Each side of a low powered skate needs a removable cover over its gears and cable sockets; one design serves both sides, turned half round, so 800 are made a year. From the floor under the skate's middle, x outward and y to the rear, in mm, the deck's edge is at x 163 with its underside at z 140, and the frame's top edges lie at z 137.5 and its end plates' sides at x 292.5, their outer faces at y ±222 and their top corners chamfered 2 mm, with M5 threads at y ±217 (x 234 on top, z 40 at the side). Two 30 mm lifting bosses end at x 294, at y ±55, z 112, and on one side a brake lever, 18.4 mm across its cheeks, lies between y −207 and −127 at z 116, reaches out to x 309 and swings outward; the cover meets dust, knocks and frequent removal, but carries no load.

With no load to carry, the cover is 1.5 mm DC01, laser-cut, brushed round by 0.3 mm at its edges for the hands that lift it, given one bend and powder coated. The program draws those edges square. The bend joins a flat top to a skirt that reaches down to z 20.

The top starts at x 153, so 10 mm of it slides under the deck. The 1 mm gap there takes a strip of 1.5 mm foam tape against dust. That edge then needs no screws. Two screws on top and two in the skirt hold the rest, through 6.5 mm holes that forgive the spread of a welded frame.

Holes of 34 mm leave 2 mm round the lifting bosses, which end flush with the skirt. A 118 × 24 mm slot lets the brake lever stand through the skirt and swing out, with 2.8 mm above and below its cheeks. At rest the lever lies along the outside, up to 15 mm proud. On the other side the same slot serves as a hand hold, so one blank does for both.

The part in FreeCAD (millimetres):

```python
"""Side cover. Origin on the top face, on the skate's middle line. The inner edge slides under the deck."""

import math
import FreeCAD as App
import Part
from FreeCAD import Vector

PLATE = 10
HALF_LENGTH = 222
COVER_T, COVER_HALF, COVER_TOP, COVER_LOW, COVER_INNER = 1.5, 294, 139, 20, 153
COVER_SCREW_X, COVER_SCREW_Z = 234, 40
BOSS_D = 30
BOSS_Y = 55
BOSS_Z = 112
END_Y = HALF_LENGTH - PLATE
LEVER_Z = 116
SKIRT_SLOT, SKIRT_SLOT_Y = (118, 24), -152  # the lever stands through the right cover; on the left the slot is a hand hold
COVER_HOLE = 6.5

BOSSES = [(y, BOSS_Z) for y in (-BOSS_Y, BOSS_Y)]

# From the sharp corner of the sheet's outer face to the start of its bend; the inner radius is one thickness.
t, back = COVER_T, 2 * COVER_T
screw_y = END_Y + PLATE / 2
low = COVER_LOW - COVER_TOP


def point(x, z):
    return Vector(x, -HALF_LENGTH, z)


def line(a, b):
    return Part.LineSegment(a, b).toShape()


def bend(r):
    """A quarter circle about the bend's axis, from the top to the skirt."""
    x, z, d = COVER_HALF - back, -back, r * math.sqrt(0.5)
    return Part.Arc(point(x, z + r), point(x + d, z + d), point(x + r, z)).toShape()


section = Part.Wire([
    line(point(COVER_INNER, 0), point(COVER_HALF - back, 0)),
    bend(back),
    line(point(COVER_HALF, -back), point(COVER_HALF, low)),
    line(point(COVER_HALF, low), point(COVER_HALF - t, low)),
    line(point(COVER_HALF - t, low), point(COVER_HALF - t, -back)),
    bend(back - t),
    line(point(COVER_HALF - back, -t), point(COVER_INNER, -t)),
    line(point(COVER_INNER, -t), point(COVER_INNER, 0)),
])
cover = Part.Face(section).extrude(Vector(0, 2 * HALF_LENGTH, 0))

cuts = []
for y in (-screw_y, screw_y):
    cuts.append(Part.makeCylinder(COVER_HOLE / 2, t, Vector(COVER_SCREW_X, y, 0), Vector(0, 0, -1)))
    cuts.append(Part.makeCylinder(COVER_HOLE / 2, t, Vector(COVER_HALF, y, COVER_SCREW_Z - COVER_TOP), Vector(-1, 0, 0)))
for y, z in BOSSES:
    cuts.append(Part.makeCylinder((BOSS_D + 4) / 2, t, Vector(COVER_HALF, y, z - COVER_TOP), Vector(-1, 0, 0)))

length, height = SKIRT_SLOT
slot = Part.makeBox(t, length, height, Vector(COVER_HALF - t, SKIRT_SLOT_Y - length / 2, LEVER_Z - COVER_TOP - height / 2))
cuts.append(slot.makeFillet(3, [e for e in slot.Edges if e.BoundBox.XLength > t / 2]))

result = cover.cut(cuts).removeSplitter()
Part.show(result)
```
